Design the fixed block of a hand clamp that carries a lens focuser on a 38 mm dovetail bar with 45 degree flanks. Datum: the bar's top is z = 0 with the block above it (negative z), y runs across the bar, x along it.

- The bar's fixed edge lies at y = -20.5.
- A moving jaw closes against the block at y = 16. On that side, at z = -6: an M5 stud at x = 0, pulled with 400 N, to be locked against turning; two 5 mm guide pins at x = ±9, reaching y = 1; two 4.8 mm coil springs at x = ±17, needing 8 mm of depth.
- On the face x = 25 a bracket slides along y, with a rib 6.3 wide and 2.5 high at z = -6. One M4 screw, reaching 8.9 mm past that face, holds it at y = 0 or -10.
- A 3/8-16 bush, 5.5 long with an 11 x 0.8 flange, enters the back at x = y = 0.

The lens passes 20 mm above the bar. Dew; keep it light. 500 a year.

Everything here is grooves, hooks and holes in a block, so it is milled from 6061 and anodised against dew. The body is 50 mm wide and 11.5 mm thick, well under the lens.

The fixed hook reaches 4.5 mm down beside the bar. Its 2.5 mm undercut at 45 degrees starts at y = -20.5, so tightening draws the floor on to the bar's top.

The side groove is 6.5 wide and 2.7 deep. That gives the rib 0.2 mm of play in width and 0.2 mm in depth, so the bracket seats on the block's face and not on its rib. The two M4 threads start at the groove's floor and run 7.5 mm deep; the screw uses 6.2.

The guide bores are 5.1 mm wide and 16.5 deep, which leaves 1.5 mm beyond the pins. An M3 hole from the back meets the M5 thread, for a set screw that locks the stud. A pocket 8.5 mm deep in the back saves weight and leaves a 3 mm floor.

CAD program (CadQuery, mm):

```python
"""Clamp body."""

import cadquery as cq

LEAD = 0.3  # lead-in on the guide bores
DRILL_POINT = 0.3  # height of a 118 degree point for each mm of diameter
PITCH = {2: 0.4, 2.5: 0.45, 3: 0.5, 4: 0.7, 5: 0.8}
CLAMP_W, CLAMP_T, CLAMP_CHAMFER = 50, 11.5, 3
CLAMP_FROM, CLAMP_TO = -25, 16
JAW_H, UNDERCUT, LIP_R = 4.5, 2.5, 1.5
FIXED_LIP = -18
CLAMP_AXIS = -6  # level of grooves, stud, pins and springs
GROOVE_W, GROOVE_DEPTH = 6.5, 2.7
SLOT_SCREW_Y, SPARE_HOLE_Y, SLOT_TAP = 0, -10, 7.5  # in the spare hole the screw sets the bracket 10 further toward -y
CENTRE_D, CENTRE_DEPTH = 11.7, 4.5
BUSH_THREAD = 9.525
BUSH_FLANGE_T = 0.8
BACK_POCKET_W, BACK_POCKET_FROM, BACK_POCKET_DEPTH, BACK_POCKET_R = 38, -22.5, 8.5, 3.2
GUIDE_X = 9
GUIDE_BORE = 5.1
GUIDE_DEPTH = 16.5
COIL_X = 17
COIL_POCKET_D = 5.2
COIL_IN_BODY = 8
STUD_D = 5
STUD_TAP = 7.7
STUD_LOCK_Y = 12.5


def clamp_outline(to):
    x, c = CLAMP_W / 2, CLAMP_CHAMFER
    points = [(x - c, CLAMP_FROM), (x, CLAMP_FROM + c), (x, to), (-x, to), (-x, CLAMP_FROM + c), (c - x, CLAMP_FROM)]
    return cq.Workplane("XY").polyline(points).close()


def back_pocket():
    """Lightens the clamp, clear of the M4 holes, the centre hole and the guide bores."""
    x, y, r = BACK_POCKET_W / 2, SPARE_HOLE_Y - 4.5, BACK_POCKET_R
    neck, end = CLAMP_W / 2 - GROOVE_DEPTH - SLOT_TAP - 4, -CENTRE_D / 2 - 2
    far = CLAMP_TO - GUIDE_DEPTH - 3
    # (x, y, corner radius)
    points = [(x, BACK_POCKET_FROM, r), (x, y, r), (neck, y, 2), (neck, end, r), (end, end, 1), (end, far, r), (-x, far, r), (-x, BACK_POCKET_FROM, r)]
    pocket = (
        cq.Workplane("XY", origin=(0, 0, -CLAMP_T))
        .polyline([p[:2] for p in points])
        .close()
        .extrude(BACK_POCKET_DEPTH)
    )
    mid = -CLAMP_T + BACK_POCKET_DEPTH / 2
    for px, py, radius in points:
        pocket = pocket.edges("|Z").edges(cq.selectors.NearestToPointSelector((px, py, mid))).fillet(radius)
    return pocket


def turned(points):
    """A turned piece about Z, from (radius, z)."""
    return cq.Workplane("XZ").polyline(points).close().revolve(360, (0, 0, 0), (0, 1, 0))


def drilled(d, depth, mouth):
    """A blind hole down from the origin, with its drill point and a chamfered mouth."""
    return turned([(0, 0), (0, -depth - DRILL_POINT * d), (d / 2, -depth), (d / 2, -mouth), (d / 2 + mouth, 0)])


def tap_drill_depth(d, depth):
    return depth + 1.6 * PITCH[d]


def tapped(d, depth):
    """A blind thread down from the origin, with its core hole below."""
    core, floor = d - PITCH[d], tap_drill_depth(d, depth)
    return turned([(0, 0), (0, -floor - DRILL_POINT * core), (core / 2, -floor), (core / 2, -depth), (d / 2, -depth), (d / 2, 0)])


def in_end(hole, x):
    """The hole, sunk into the +y end of the clamp."""
    return hole.rotate((0, 0, 0), (1, 0, 0), -90).translate((x, CLAMP_TO, CLAMP_AXIS))


root = FIXED_LIP - UNDERCUT
fixed_jaw = clamp_outline(FIXED_LIP).extrude(JAW_H).edges("|Z and >Y").fillet(LIP_R)
undercut = (
    cq.Workplane("YZ")
    .polyline([(root, 0), (FIXED_LIP, 0), (FIXED_LIP, UNDERCUT)])
    .close()
    .extrude(CLAMP_W, both=True)
)
body = clamp_outline(CLAMP_TO).extrude(-CLAMP_T).union(fixed_jaw).cut(undercut)

# A groove each side; the bracket's rib runs in the one with the M4 holes
for side in (-1, 1):
    groove = cq.Workplane("XY").box(2 * GROOVE_DEPTH, 2 * CLAMP_W, GROOVE_W)
    body = body.cut(groove.translate((side * CLAMP_W / 2, 0, CLAMP_AXIS)))
for y in (SLOT_SCREW_Y, SPARE_HOLE_Y):
    screw_hole = tapped(4, SLOT_TAP).rotate((0, 0, 0), (0, 1, 0), 90)
    body = body.cut(screw_hole.translate((CLAMP_W / 2 - GROOVE_DEPTH, y, CLAMP_AXIS)))

body = (
    body.copyWorkplane(cq.Workplane("XY"))
    .cboreHole(BUSH_THREAD, CENTRE_D, CENTRE_DEPTH, CLAMP_T)
    .copyWorkplane(cq.Workplane("XY", origin=(0, 0, -CLAMP_T)))
    .circle(CENTRE_D / 2)
    .cutBlind(BUSH_FLANGE_T)
    .cut(back_pocket())
)

body = (
    body.cut(in_end(tapped(STUD_D, STUD_TAP), 0))
    .copyWorkplane(cq.Workplane("XY", origin=(0, STUD_LOCK_Y, -CLAMP_T)))
    .circle(3 / 2)
    .cutBlind(CLAMP_T + CLAMP_AXIS)
)
for x in (-GUIDE_X, GUIDE_X):
    body = body.cut(in_end(drilled(GUIDE_BORE, GUIDE_DEPTH, LEAD), x))
body = (
    body.copyWorkplane(cq.Workplane("XZ", origin=(0, CLAMP_TO, CLAMP_AXIS)))
    .pushPoints([(-COIL_X, 0), (COIL_X, 0)])
    .circle(COIL_POCKET_D / 2)
    .cutBlind(COIL_IN_BODY)
)

result = body
```
